This is the upper half of the clamp that holds a drone's arm, four per aircraft, 160 a year.

Datum: x outward from the aircraft's centre along the arm, z up from the belly's underside. The arm is a 28 mm tube whose axis lies at z = 18.5 at x = 0 and rises 4 degrees outward. The lower half ends at z = 24 and has M3 threads at x = 89.5 and 109.5, y = ±18.5. The deck's underside is at z = 50. Two M4 screws come down through it at x = 91 and 111, y = 0, and reach 8 mm below it. An upright 4 mm dowel at x = 101 must sit tight in your part and enter the tube's top, so that the tube can't turn.

You have x = 80 to 117. A hard landing bends the tube upward with 63 N m about the clamp's middle.

Over a length of 32 mm, 63 N m becomes a push of about 3 kN near the outer end. Most of it falls on two M3 screws, about 300 MPa in each, so the body must be metal and stiff. I mill it from 6061-T6 in two set-ups.

The split face is at z = 27. The 3 mm gap to the lower half ensures that the screws grip the tube before the halves meet. The section follows the load: ears 44 mm wide and 7 mm thick for the M3 screws, a 29 mm waist over the tube, and a 14 mm foot up to the deck. The seat is cut along the tube's own 4 degree slope, so it bears over its full length.

The M4 threads run into the foot, where at least 9.5 mm of metal lies over the tube; the screws use 8. The dowel's hole is 3.97 mm, a press fit.

The model, in build123d:

```python
"""Clamp cap. x counts from the clamp's middle, 99.5 mm out from the aircraft's centre; z from the belly's underside."""

from build123d import *

def corners(x, y):
    """The four places (+-x, +-y)."""
    return [(x, y), (-x, y), (-x, -y), (x, -y)]


DIHEDRAL = 4
ARM_Z = 18.5  # where the four arms' axes meet
M3_CLEAR = 3.4
PLATE_T = 2
BODY_H = 52
DECK_Z = BODY_H - PLATE_T
TUBE_D = 28
CLAMP_FROM, CLAMP_L, CLAMP_W = 83.5, 32, 44
CLAMP_X = CLAMP_FROM + CLAMP_L / 2
CLAMP_EAR, CLAMP_WAIST, CLAMP_STEP, CLAMP_FOOT = 7, 29, 16, 14
CAP_BOTTOM = 27
CLAMP_SCREWS = (10, 18.5)
TIE_SCREWS = (91, 111)
DOWEL_X = 101
DOWEL_HOLE = 3.97
UP = (Align.CENTER, Align.CENTER, Align.MIN)
ARM_LINE = Pos(0, 0, ARM_Z) * Rot(0, -DIHEDRAL, 0)  # the arm's axis, with x from the aircraft's centre


def slab(x, y, z, mode=Mode.ADD):
    """A block between limits."""
    with Locations((sum(x) / 2, sum(y) / 2, sum(z) / 2)):
        Box(abs(x[1] - x[0]), abs(y[1] - y[0]), abs(z[1] - z[0]), mode=mode)


def posts(places, d, z, mode=Mode.ADD):
    """Upright cylinders at (x, y) between two heights."""
    with Locations(*[(x, y, min(z)) for x, y in places]):
        Cylinder(d / 2, abs(z[1] - z[0]), align=UP, mode=mode)


def holes(places, d, z):
    posts(places, d, z, Mode.SUBTRACT)


def along_x(place, d, x, mode=Mode.ADD):
    """A cylinder on the place's x axis between two lengths."""
    with Locations(place * Pos(x[0], 0, 0) * Rot(0, 90, 0)):
        Cylinder(d / 2, x[1] - x[0], align=UP, mode=mode)


def clamp_half(split, way, back):
    """A half clamp between its split face and the plate at its back: ears, waist and foot, less the tube's seat."""
    x = (CLAMP_FROM - CLAMP_X, CLAMP_FROM + CLAMP_L - CLAMP_X)
    for width, to in ((CLAMP_W, split + way * CLAMP_EAR), (CLAMP_WAIST, split + way * CLAMP_STEP), (CLAMP_FOOT, back)):
        slab(x, (-width / 2, width / 2), (split, to))
    along_x(Pos(-CLAMP_X, 0, 0) * ARM_LINE, TUBE_D, (CLAMP_FROM - 5, CLAMP_FROM + CLAMP_L + 5), Mode.SUBTRACT)
    holes([(tie - CLAMP_X, 0) for tie in TIE_SCREWS], 4, (split, back))


with BuildPart() as cap:
    clamp_half(CAP_BOTTOM, 1, DECK_Z)
    holes(corners(*CLAMP_SCREWS), M3_CLEAR, (CAP_BOTTOM, DECK_Z))
    holes([(DOWEL_X - CLAMP_X, 0)], DOWEL_HOLE, (CAP_BOTTOM, DECK_Z))

result = cap.part
```
